Sheet for the laminated magnetic core of a ten-pole servo motor rotor. Datum: rotor axis, with x through the middle of the shaft's keyway.

- Shaft: 30.04 diameter, pressed; keyway 5 wide, its floor 13.2 from the axis.
- Magnets: ten in each of two rows, each row 40 long. They are 13.6 wide, with flat undersides 25 from the axis, and are bonded on.
- One row stands 1.5 degrees ahead of the keyway's line, the other 1.5 behind.
- End plates lie against the core, each with a ring-shaped relief 0.4 deep between radii 18 and 22.
- 28.7 N m peak; 5000 rpm.
- Sheets must arrive as packs that can be handled.
- 160 in each motor, 1.6 million a year.

At 1.6 million a year the sheets come from a progressive die, in 0.5 mm M400-50A; 80 of them make a 40 mm row.

Ten flat seats carry the magnets at 25 from the axis. Each is 13.7 wide between lips 0.8 high, which place the magnet sideways while the adhesive cures. The seats stand 1.5 degrees off the tang. Turning one pack over therefore gives the opposite offset, and a single die makes both rows.

The tang is 4.95 wide and reaches in to 13.5, leaving 0.3 above the keyway's floor. It sets the angle and backs up the 0.04 press on the shaft.

Five dimples, 3 across and half-sheared by 0.25, lock each sheet into the next. They lie on a 40 mm circle, in solid iron between bore and magnets, and the last sheet's pegs fall inside the end plate's relief.

The part in FreeCAD (millimetres):

```python
"""Rotor lamination."""

import FreeCAD as App
import Part
from FreeCAD import Vector
from math import cos, radians, sin

SHEET = 0.5
DIMPLE = 3
DIMPLE_HEIGHT = 0.25
POLES = 10
STAGGER = 3
MAGNET_SEAT = 25
MAGNET_WIDTH = 13.6
NIB = 0.8
ROTOR_BORE = 30
TANG = 5
TANG_DEPTH = 1.5
ROTOR_DIMPLE_CIRCLE, ROTOR_DIMPLE_COUNT = 40, 5


def polar(radius, angle):
    return Vector(radius * cos(radians(angle)), radius * sin(radians(angle)), 0)


def turned(point, angle):
    x, y = point
    return Vector(x * cos(radians(angle)) - y * sin(radians(angle)), x * sin(radians(angle)) + y * cos(radians(angle)), 0)


ROTOR_DIMPLES = [polar(ROTOR_DIMPLE_CIRCLE / 2, 360 / ROTOR_DIMPLE_COUNT * k) for k in range(ROTOR_DIMPLE_COUNT)]


def rotor_outline():
    """The poles stand half the stagger off the tang, so two like packs that lie back to back, pegs outward, give the two rows."""
    half = MAGNET_WIDTH / 2 + 0.05
    pole = [(MAGNET_SEAT + NIB, -half), (MAGNET_SEAT, -half), (MAGNET_SEAT, half), (MAGNET_SEAT + NIB, half)]
    points = [turned(corner, STAGGER / 2 + 360 / POLES * k) for k in range(POLES) for corner in pole]
    return Part.Face(Part.makePolygon(points + [points[0]]))


lamination = rotor_outline().extrude(Vector(0, 0, SHEET))
lamination = lamination.cut(Part.makeCylinder(ROTOR_BORE / 2, SHEET))

tang_tip = ROTOR_BORE / 2 - TANG_DEPTH
tang_width = TANG - 0.05
tang = Part.makeBox(TANG, tang_width, SHEET, Vector(tang_tip, -tang_width / 2, 0))
tip_edges = [e for e in tang.Edges
             if e.CenterOfMass.x < tang_tip + 0.01 and abs(e.CenterOfMass.y) > tang_width / 4]
tang = tang.makeFillet(0.3, tip_edges)
lamination = lamination.fuse(tang).removeSplitter()

pegs = [Part.makeCylinder(DIMPLE / 2, SHEET + DIMPLE_HEIGHT, p) for p in ROTOR_DIMPLES]
hollows = [Part.makeCylinder(DIMPLE / 2, DIMPLE_HEIGHT, p) for p in ROTOR_DIMPLES]
lamination = lamination.multiFuse(pegs).removeSplitter()
lamination = lamination.cut(hollows).removeSplitter()

result = lamination
Part.show(result)
```
